- Covers the left tail lamp of a small camera drone: the light shows through, but the lamp's board shouldn't be noticed when it is off.
- Datum: the middle of the opening's upper edge, on the seam between the two body shells.
- Opening in the lower shell: 4.2 mm wide at the seam, 3.6 mm wide at its foot 8.15 mm below, lower corners 0.7 mm. The wall is 1.2 mm thick and curved, and the outside should run on smoothly.
- The opening is free at the top until the upper shell closes it, so the window can come from inside and above.
- Lamp board: 10 x 4 mm, upright, its face 4.4 mm inside the datum. Its parts need a space 3.2 mm wide, 6.2 mm high and 1.3 mm deep, centred 4.4 mm below the seam.
- Outdoor use, light knocks.
- 100,000 a year.

The window has to pass light, hide a board and carry it. Smoked polycarbonate does the first two and stands knocks. It is injection moulded in a polished mould.

The pane fills the opening with about 0.07 mm to spare a side at the back of the wall and 0.1 mm at the outside, at the foot as at the seam, and its face is cut from the same curved surface as the shell, so no step shows. Behind the wall it widens by about 0.9 mm at both sides and the foot. This flange can't pass outward through the opening, and it gives the glue a face to hold. The top has no flange, because the upper shell comes down there.

At the seam the pane is 4.07 mm wide at the back of the wall. A full 4.2 mm there would leave 0.01 mm a side, and a pane moulded just 0.05 mm too wide would wedge in the tapered opening, stand about 0.3 mm high and keep the upper shell from closing. At 4.07 mm, the same error still leaves 0.05 mm a side.

The body runs back to 4.4 mm, where the lamp board is glued straight onto it without a bracket. A pocket of 3.2 x 6.2 mm, 1.3 mm deep, takes the parts on the board.

The sides of the pane, flange and pocket are up to 3.3 mm deep, and would drag in the mould if they were straight. They have 1° of draft: the pane narrows outward and the flange toward the board, while the pocket keeps its size at the floor and widens toward the board. The mould parts at the flange's front, and from there the top edge slopes down both ways.

CAD program (CadQuery, mm):

```python
"""Rear window left."""

import math
import cadquery as cq

SHELL_WALL = 1.2
DRAFT = 1.0
SEAM_WAIST = 25.3
CHIN_Z = 28
# the lower body's rim and bilge, around its rear left corner
LOW_ROWS = [
    ((32, 24), (31.3, 24, 10)),
    ((32, 31), (31, 29, 10)),
    ((31.8, 34.3), (29.6, 31.5, 10)),
    ((29, 36.4), (26.6, 33.4, 9.6)),
    ((21.5, 41.5), (20, 37.4, 8.8)),
    ((15, 43.6), (14, 39.3, 8)),
    ((8, 44.7), (7.5, 40.3, 7.8)),
    ((0, 45.1), (0, 40.7, 7.8)),
]
WINDOW_AT, WINDOW_ANGLE, WINDOW_W, WINDOW_LOW, WINDOW_DEPTH = (26.2, 38.1), 56, (4.2, 3.5), 17.2, 4.4


def lean(height, draft=DRAFT):
    return abs(height) * math.tan(math.radians(draft))


def mix(a, b, t):
    return tuple(p + (q - p) * t for p, q in zip(a, b))


def inset(line, by):
    """The inner corners of an anticlockwise line, with both their sides moved in."""
    moved = []
    for before, here, after in zip(line, line[1:], line[2:]):
        a, b = (cq.Vector(p[1] - q[1], q[0] - p[0]).normalized() for p, q in ((before, here), (here, after)))
        shift = (a + b) * (by / (1 + a.dot(b)))
        moved.append((here[0] + shift.x, here[1] + shift.y))
    return moved


def blend(points, t):
    """A point on the uniform quadratic spline inside a line of control points."""
    k = min(int(t), len(points) - 3)
    t -= k
    a, b, c = points[k:k + 3]
    return a * ((1 - t) ** 2 / 2) + b * (0.5 + t * (1 - t)) + c * (t ** 2 / 2)


def window_plane():
    """On a rear window, at the seam; its z points out of the body."""
    x, y = math.cos(math.radians(WINDOW_ANGLE)), math.sin(math.radians(WINDOW_ANGLE))
    return cq.Plane(origin=(*WINDOW_AT, SEAM_WAIST), xDir=(-y, x, 0), normal=(x, y, 0))


def low_body(depth=0.0):
    """The lower body behind the window, or what lies so deep under its surface, in the window's frame."""
    rim = [r[0] for r in LOW_ROWS]
    bilge = [r[1] for r in LOW_ROWS[1:-1]]
    wall = lambda z: inset(rim, (SEAM_WAIST - z) * lean(1, 1.5))
    rings = [[(*p, z) for p in wall(z)] for z in (CHIN_Z - 0.1, CHIN_Z - 0.4, 22)]
    rings += [
        [(*mix(p, b[:2], 0.62), b[2] + 5) for p, b in zip(wall(22), bilge)],
        bilge,
    ]
    plane = window_plane()
    cage = [
        [plane.toLocalCoords(cq.Vector(*q, p[2] + depth)) for p, q in zip(ring[1:-1], inset(ring, depth))]
        for ring in rings
    ]
    points = [
        [blend([blend(ring, 1.5 * i / 30) for ring in cage], 0.7 + 2 * j / 40) for j in range(41)]
        for i in range(31)
    ]
    skin = cq.Face.makeSplineApprox(points, tol=1e-3, minDeg=3, maxDeg=8)
    return cq.Workplane(obj=cq.Solid.extrudeLinear(skin, cq.Vector(0, 0, -10)))


def prism(corners, z0, z1):
    """An outline at z0, drawn to z1 and narrowing on the way."""
    return cq.Workplane("XY", origin=(0, 0, z0)).polyline(corners).close().extrude(z1 - z0, taper=DRAFT)


def window_outline(grow=0.0, top=0.0):
    low = WINDOW_LOW - SEAM_WAIST - grow
    return [
        (-WINDOW_W[1] / 2 - grow, low),
        (WINDOW_W[1] / 2 + grow, low),
        (WINDOW_W[0] / 2 + grow, top),
        (-WINDOW_W[0] / 2 - grow, top),
    ]


def left_window():
    """Smoked rear window, with a flange inside the wall and a pocket for the lamp; z points outward."""
    parting = -1  # the mould parts at the flange's front
    low_corners = cq.selectors.BoxSelector((-5, -10, -4), (5, -7, -1.1))
    pane = (
        prism(window_outline(0, 0.1), -WINDOW_DEPTH, 2)  # its draft also frees it at the seam
        .edges(low_corners)
        .fillet(0.7)
        .intersect(low_body())
    )
    flange = (
        prism(window_outline(0.9, 0.1), parting, -WINDOW_DEPTH)
        .edges(low_corners)
        .fillet(0.7)
        .intersect(low_body(SHELL_WALL + 0.05))
    )

    # the lamp's pocket, widening towards the back
    floor, back = 1.3 - WINDOW_DEPTH, -6
    wider = lean(floor - back)
    x, y0, y1 = 1.6 + wider, -7.5 - wider, -1.3 + wider
    pocket = (
        prism([(-x, y0), (x, y0), (x, y1), (-x, y1)], back, floor)
        .edges(cq.selectors.BoxSelector((-5, -10, back + 0.5), (5, 1, floor - 0.5)))
        .fillet(0.4)
    )

    # y, z of what is cut off above, so that the top edge slopes down both ways from the parting line
    above = [
        (-0.05, parting),
        (-0.05 - lean(5), parting - 5),
        (1, parting - 5),
        (1, parting + 3),
        (-0.05 - lean(3), parting + 3),
    ]
    roof = cq.Workplane("YZ").polyline(above).close().extrude(4, both=True)
    return pane.union(flange).cut(pocket).cut(roof)


result = left_window()
```
